This part joins a robot's lifting axis to its carriage. Datum: guide blocks' mounting plane, y = 0 (forward positive); z = 0 at motor axis. Millimetres.

- Carriage face z −93: M4 screws x ±30.5, ±43.5; 3 mm dowels x ±37; all y −5.
- Beam: behind y −12, below z −64. Cables cross at x −12 to 24, up to z −59.5.
- Blocks, 27 wide: x 0, z ±46; M3 at ±10 across, ±7.5 along.
- Motor behind: x 18.5, pilot 50, four M5 on circle 70; pulley 22 across.
- Belt, 9 wide: x −18.5, y −1.5. Rollers, 24 across, on 6 mm axles: x −6.5, z ±15.
- Column cap descends to z 64.5, reaching back to y −9; M3 bumper, 8 high, below it at x 20, y −4.
- M3 behind (x, z): board (−44, −35), (−22, −35), (−33, 44); button (−8, 72), (−20, 72); bracket (±22, −51.5).
- Cover: side M3, y −13.5, z −54, 41.
- Tilt: 10 N m; payload's share 2.3, acting at y 229.
- 150 yearly.

Motor, belt, rollers and guide blocks must agree in position, so one plate carries them all. It is milled from both faces of 20 mm 6061, down to 16 mm behind the blocks, and painted.

In front, an 8 mm pocket takes belt, rollers and pulley, so the belt runs close to the blocks. Shoulders 1.5 mm high line up the two blocks. Behind, a 50 mm bore, 3 mm deep, centres the motor, and a 24 mm hole lets the pulley through.

Below, two legs straddle the cables. They are only 10 mm thick, to pass the beam with 2 mm to spare, and 22.5 mm wide each. The tilt stresses them to 10,000 / 750 mm³ = 13 MPa. The payload's share tips them by 2,300 × 34 / (69,000 × 3,750) = 0.0003 rad, or 0.07 mm in the payload's height, which I accept.

Above z = 56.5 only a 5 mm tongue remains, set back so that the cap passes 2 mm in front of it. It carries the button.

The model, in CadQuery:

```python
"""Z plate. Carries the Z motor behind, blocks and rollers in front; the origin is on the front face, level with the motor's axis"""

import math
import cadquery as cq

Z_WORK = (-229, 0)
Z_OVERRUN = 3
Z_RANGE = (Z_WORK[0] - Z_OVERRUN, Z_WORK[1] + Z_OVERRUN)
PITCH = {2: 0.4, 2.5: 0.45, 3: 0.5, 4: 0.7, 5: 0.8, 6: 1}
CLEAR = {2: 2.4, 2.5: 2.9, 3: 3.4, 4: 4.5, 5: 5.5, 6: 6.6}
SINK = {3: 6.2, 4: 7.8, 6: 11}
LEAD_IN = 0.5
PIN_PRESS = 0.02
DOWEL_D = 3
DOWEL_L = 8
DOWEL_SEAT = DOWEL_D - PIN_PRESS  # the piece that keeps an ISO 2338 m6 pin is reamed under size
GUIDE_15 = (15, 10, 40, 3, 5.5, 32, 42, 16, 20, 25, 4)  # MGN15C
GUIDE_12 = (12, 8, 25, 3, 3.5, 27, 34.7, 13, 15, 20, 3.5)  # MGN12C
Z_MOTOR = (60, 6, 100, 50, 70, 5, 11, 20)  # 200 W, with brake and short shaft
Z_PULLEY = (20, 3, 9.2, 10, 11, 20)  # GT3
FLANGE_RISE = 1.8
FOOT_T = 15
SADDLE_T = 15
POST_SEAT = 2.5
POST_H = 270
X_Z = FOOT_T + POST_H + SADDLE_T - 2 * POST_SEAT
X_H = 110
X_DECK = 56
X_SEAT = X_DECK + 1  # the beam's rail seats stand 1 mm above its deck
GUIDE_H = GUIDE_15[7]
X_PLATE_T = 8
X_PLATE_TOP = X_SEAT + GUIDE_H + X_PLATE_T
Z_BUMPER = (12, 8, 3, 6)
JUNCTION_SPOT = (-33, 66.5)
JUNCTION_HOLES = [(-11, -39.5), (11, -39.5), (0, 39.5)]
HEAD_Z = X_Z + X_H + 2
SHELL_SCREW_Y = 106.5
SHELL_SCREW_ZS = (8, 103)
BUTTON_AT = (-53.5, 81, 134)
BUTTON_SCREWS = (8, 20)
PLATE_W, PLATE_T, PLATE_Y, LEG_T, LEG_X, TONGUE_T, TONGUE_TOP = 97, 16, 120, 10, 26, 5, 168
PLATE_FOOT = X_Z + X_PLATE_TOP - HEAD_Z
LEG_SCREWS = [(side * x, PLATE_Y - LEG_T / 2) for side in (-1, 1) for x in (30.5, 43.5)]
LEG_DOWELS = [(side * 37, PLATE_Y - LEG_T / 2) for side in (-1, 1)]
Z_MOTOR_X = 18.5
Z_MOTOR_Z = 62
Z_BLOCK_Z = 46
Z_POCKET = 8
Z_BELT_X = -18.5
ROLLER_D = 24
ROLLER_Z = 15
ROLLER_STUB = 6
ROLLER_X = Z_BELT_X + ROLLER_D / 2
Z_BUMPER_AT, Z_PILOT_DEPTH, Z_LEDGE = (20, 116), 3, 1.5
NOTCH_SCREWS = [(x, 10.5) for x in (-22, 22)]
COLUMN_TOP = 358.5
PLATE_TOP = COLUMN_TOP + Z_RANGE[0] - Z_BUMPER[1]
SIDES = (-1, 1)


def tapped(points, m, depth, way):
    """Blind threads, drilled three pitches deeper."""
    thread = points.circle(m / 2).extrude(way * depth)
    drill = points.circle((m - PITCH[m]) / 2).extrude(way * (depth + 3 * PITCH[m]))
    return thread.union(drill)


def block_holes(guide):
    return [(a * guide[8] / 2, b * guide[9] / 2) for a in SIDES for b in SIDES]


def motor_bolts(motor):
    """Four bolts on a 60 mm flange, two across the corners of a 40 mm one."""
    r = motor[4] / 2 / math.sqrt(2)
    return [(a * r, b * r) for a in SIDES for b in SIDES if motor[0] > 40 or a == b]


Z_BLOCK_SCREWS = [(across, side * Z_BLOCK_Z + along) for side in SIDES for along, across in block_holes(GUIDE_12)]
Z_BLOCK_SINK = 3.1

half, back, room = PLATE_W / 2, -PLATE_T, ROLLER_Z + ROLLER_D / 2 + 1.5
foot, arch, top, crown = (z - Z_MOTOR_Z for z in (PLATE_FOOT, 3, PLATE_TOP, TONGUE_TOP))

right = [(LEG_X, arch), (LEG_X, foot), (half, foot), (half, top), (37, top), (37, crown)]
plate = (
    cq.Workplane("XZ")
    .polyline(right + [(-x, z) for x, z in reversed(right)])
    .close()
    .extrude(PLATE_T)
)
# inner corners, then shoulders, then crown
plate = (
    plate.edges("|Y")
    .filter(lambda e: abs(e.Center().x) < half - 1 and foot + 1 < e.Center().z < crown - 1)
    .fillet(4.2)
)
plate = (
    plate.edges("|Y")
    .filter(lambda e: abs(e.Center().x) > half - 0.1 and e.Center().z > 0)
    .fillet(2)
)
plate = plate.edges("|Y and >Z").fillet(4)

# the cap passes in front
plate = plate.cut(
    cq.Workplane("XY")
    .box(PLATE_W, PLATE_T - TONGUE_T, crown - top, centered=(True, False, False))
    .translate((0, back + TONGUE_T, top))
)
# the legs go down beside the beam
plate = plate.cut(
    cq.Workplane("XY")
    .box(PLATE_W, PLATE_T - LEG_T, arch - foot, centered=(True, False, False))
    .translate((0, back, foot))
)
for low, high in ((arch, -room - 1), (room + 1, top)):  # shoulders for the blocks
    plate = plate.union(
        cq.Workplane("XY")
        .box(4, Z_LEDGE, high - low, centered=False)
        .translate((GUIDE_12[5] / 2, 0, low))
    )

# room for belt, rollers and pulley
pulley = Z_MOTOR_X + Z_PULLEY[2] + 5
pocket = (
    cq.Workplane("XZ")
    .polyline([
        (-LEG_X, arch - 10), (-15, arch - 10), (-15, -room), (pulley, -room),
        (pulley, room), (-15, room), (-15, top + 10), (-LEG_X, top + 10),
    ])
    .close()
    .extrude(Z_POCKET)
    .edges("|Y and >X")
    .fillet(12)
)
plate = plate.cut(pocket)

# motor pilot, with a lead-in at its mouth
rear = cq.Workplane("XZ", origin=(0, back, 0))
plate = (
    plate.copyWorkplane(rear)
    .pushPoints([(Z_MOTOR_X, 0)])
    .hole(Z_MOTOR[3], Z_PILOT_DEPTH)
    .faces("<Y")
    .edges(cq.selectors.RadiusNthSelector(-1))
    .chamfer(LEAD_IN)
)

# holes from behind
plate = (
    plate.copyWorkplane(rear)
    .pushPoints([(Z_MOTOR_X, 0)])
    .hole(2 * (Z_PULLEY[2] + FLANGE_RISE + 1))
    .pushPoints([(Z_MOTOR_X + x, z) for x, z in motor_bolts(Z_MOTOR)])
    .hole(Z_MOTOR[5])
    .pushPoints(Z_BLOCK_SCREWS)
    .cboreHole(CLEAR[3], SINK[3], Z_BLOCK_SINK)
    .pushPoints([(JUNCTION_SPOT[0] + x, JUNCTION_SPOT[1] - Z_MOTOR_Z + z) for x, z in JUNCTION_HOLES])
    .hole(3)
    .pushPoints([(-x, BUTTON_AT[2] - Z_MOTOR_Z) for x in BUTTON_SCREWS])
    .hole(3)
    .pushPoints([(x, z - Z_MOTOR_Z) for x, z in NOTCH_SCREWS])
    .hole(3)
)

# roller stubs, from the pocket's floor
plate = (
    plate.copyWorkplane(cq.Workplane("ZX", origin=(0, -Z_POCKET, 0)))
    .pushPoints([(side * ROLLER_Z, ROLLER_X) for side in SIDES])
    .cskHole(ROLLER_STUB, ROLLER_STUB + 2 * 0.3, 90)
)

# screws and dowels under the legs
under = cq.Workplane("XY", origin=(0, -PLATE_Y, foot))
plate = plate.cut(tapped(under.pushPoints(LEG_SCREWS), 4, 10, 1))
plate = plate.cut(under.pushPoints(LEG_DOWELS).circle(DOWEL_SEAT / 2).extrude(DOWEL_L / 2 + 1))

# bumper screw
above = cq.Workplane("XY", origin=(0, -PLATE_Y, top))
plate = plate.cut(tapped(above.pushPoints([Z_BUMPER_AT]), 3, 7.5, -1))

# shell screws
for side in SIDES:
    flank = cq.Workplane("YZ", origin=(side * half, 0, 0))
    screws = [(SHELL_SCREW_Y - PLATE_Y, z - Z_MOTOR_Z) for z in SHELL_SCREW_ZS]
    plate = plate.cut(tapped(flank.pushPoints(screws), 3, 8, -side))

result = plate
```
